This is the root of a folding leg on a stand's base: it carries the hinge and the stop that holds the leg spread. Measure from the hinge axis.

The hinge is an M5 bolt between two ribs 10.8 mm apart. A spacer, 10 mm across, presses the knuckle against one rib with 325 N for friction. A round boss stands 9 mm behind the axis. In front, the hub offers a nearly upright flat 11 mm out, which starts 13.5 mm above the axis and ends at about 23 mm. Its top leans 1.5° toward the hub's middle. The spread leg slopes 7° downward and must fold a further 82° down.

The leg is steel tube, 21 mm outside with a 1 mm wall. The worst load is 100 N upward at the foot, 363 mm out. We need 90,000 a year, for indoor use.

The foot's 100 N at 363 mm makes 36 N m. The flat lies about 16 mm above the hinge, so the nose must push with 2.3 kN. I therefore cast the knuckle in zinc, and at 90,000 a year the die pays.

The nose is 10 mm wide and ends 18 mm above the hinge, which puts 4.5 mm of its height on the flat. Its face is cut 8.5° off square to the leg, for the 7° slope and the flat's 1.5° lean, so it lies along the flat's height when the leg is spread. Across its width, the 1° draft to both sides leaves a ridge 0.09 mm high in the middle. The whole face would carry 51 MPa, but the ridge bears first and yields at about 210 MPa, until a strip of at most 2.4 mm carries the 2.3 kN. That flattens it by about 0.02 mm and lets the foot rise 0.5 mm, which does no harm.

The eye has an 8 mm radius, 1 mm clear of the boss, and is 10 mm wide, which leaves 0.8 mm between the ribs. Pockets in both sides thin the solid parts to a 3 or 4 mm web.

An 18.8 mm spigot, 22 mm long, enters the tube. The tube is crimped into a groove 0.6 mm deep. The spigot is cored from its end to keep the wall even.

The model, in CadQuery:

```python
"""Knuckle. The pivot is the y axis; the nose bears on the hub's skirt."""

import math
import cadquery as cq

DRAFT = 1.5
CORE_DRAFT = 1
LEG_SLOPE = 7
LEG_WALL = 1
LEG_D = 21
CRIMP_W, CRIMP_DEPTH = 4, 0.6  # the groove that a tube is crimped into
HUB_R = 34.5
HINGE_R = 22
HINGE_H = 11
BOLT_HOLE = 5.2
STOP_FLAT = 0.7
KNUCKLE_W, KNUCKLE_R, COLLAR_X, LEG_START, LUG_W, LUG_H = 10, 8, 17, 21.5, 16, 20
SPIGOT_L, SPIGOT_WALL, SPIGOT_PLAY = 22, 2.5, 0.2


def sin(angle):
    return math.sin(math.radians(angle))


def cos(angle):
    return math.cos(math.radians(angle))


def tan(angle):
    return math.tan(math.radians(angle))


def pin(plane, d, length, draft=CORE_DRAFT):
    """A drafted core pin that stands on the plane."""
    cone = cq.Solid.makeCone(d / 2, d / 2 - length * tan(draft), length, plane.origin, plane.zDir)
    return cq.Workplane(obj=cone)


def rounded(width, height, radius):
    """A rectangle with round corners."""
    return cq.Sketch().rect(width, height).vertices().fillet(radius)


def pad(plane, width, height, length, radius=1, draft=CORE_DRAFT):
    """A drafted block with round corners that stands on the plane."""
    return cq.Workplane(plane).placeSketch(rounded(width, height, radius)).extrude(length, taper=draft)


def facing(origin, way):
    """The plane at origin that looks along an axis; its x is the piece's x, or else y."""
    return cq.Plane(origin, (0, 1, 0) if way[0] else (1, 0, 0), way)


def crimp_groove(r, x):
    """Its corners (x, r) on a spigot of radius r, about x."""
    floor = CRIMP_W / 2 - CRIMP_DEPTH
    return (x - CRIMP_W / 2, r), (x - floor, r - CRIMP_DEPTH), (x + floor, r - CRIMP_DEPTH), (x + CRIMP_W / 2, r)


def skirt_r(z):
    return HUB_R - z * tan(DRAFT)


def on_skirt(z):
    """A point of the flat on the hub's skirt, as the spread knuckle sees it."""
    x, up = skirt_r(z) - STOP_FLAT - HINGE_R, z - HINGE_H
    return x * cos(LEG_SLOPE) - up * sin(LEG_SLOPE), x * sin(LEG_SLOPE) + up * cos(LEG_SLOPE)


spigot_r, end = (LEG_D - SPIGOT_PLAY) / 2 - LEG_WALL, LEG_START + SPIGOT_L
foot, top = on_skirt(HINGE_H + KNUCKLE_R - 2), on_skirt(HINGE_H + LUG_H - 2)

barrel = (
    cq.Workplane("XZ")
    .moveTo(0, -KNUCKLE_R)
    .lineTo(COLLAR_X + 2, -KNUCKLE_R)
    .lineTo(COLLAR_X + 2, KNUCKLE_R)
    .lineTo(0, KNUCKLE_R)
    .threePointArc((-KNUCKLE_R, 0), (0, -KNUCKLE_R))
    .close()
    .extrude(KNUCKLE_W / 2, both=True, taper=DRAFT)
)
nose = (
    cq.Workplane("XZ")
    .polyline([foot, (COLLAR_X + 2, foot[1]), (COLLAR_X + 2, top[1]), top])
    .close()
    .extrude(KNUCKLE_W / 2, both=True, taper=CORE_DRAFT)
)
lug_l = LEG_START - COLLAR_X - 0.4
lug = (
    cq.Workplane("XZ", origin=(COLLAR_X + lug_l / 2, 0, LUG_H / 2))
    .placeSketch(rounded(lug_l, LUG_H, 1.5))
    .extrude(LUG_W / 2, both=True, taper=DRAFT)
)
spigot = (
    cq.Workplane("XY")
    .polyline([
        (COLLAR_X + 0.5, 0), (COLLAR_X + 1.2, LEG_D / 2), (LEG_START, LEG_D / 2), (LEG_START, spigot_r),
        *crimp_groove(spigot_r, end - SPIGOT_L / 2), (end - 1, spigot_r), (end, spigot_r - 0.5), (end, 0),
    ])
    .close()
    .revolve(360, (0, 0, 0), (1, 0, 0))
)

knuckle = barrel.union(nose).union(lug).union(spigot)
knuckle = knuckle.cut(pin(facing((end, 0, 0), (-1, 0, 0)), 2 * (spigot_r - SPIGOT_WALL), end - COLLAR_X - 3, DRAFT))
for way in (1, -1):
    knuckle = (
        knuckle
        .cut(pad(facing((11, way * KNUCKLE_W / 2, 0), (0, -way, 0)), 10, 11, 3.5, 1.5, 3))
        .cut(pad(facing((COLLAR_X - 2.5, way * KNUCKLE_W / 2, 13), (0, -way, 0)), 4, 8, 3, 1.2, 3))
        .cut(pin(facing((0, way * KNUCKLE_W / 2, 0), (0, -way, 0)), BOLT_HOLE + 0.2, KNUCKLE_W / 2))
    )

result = knuckle
```
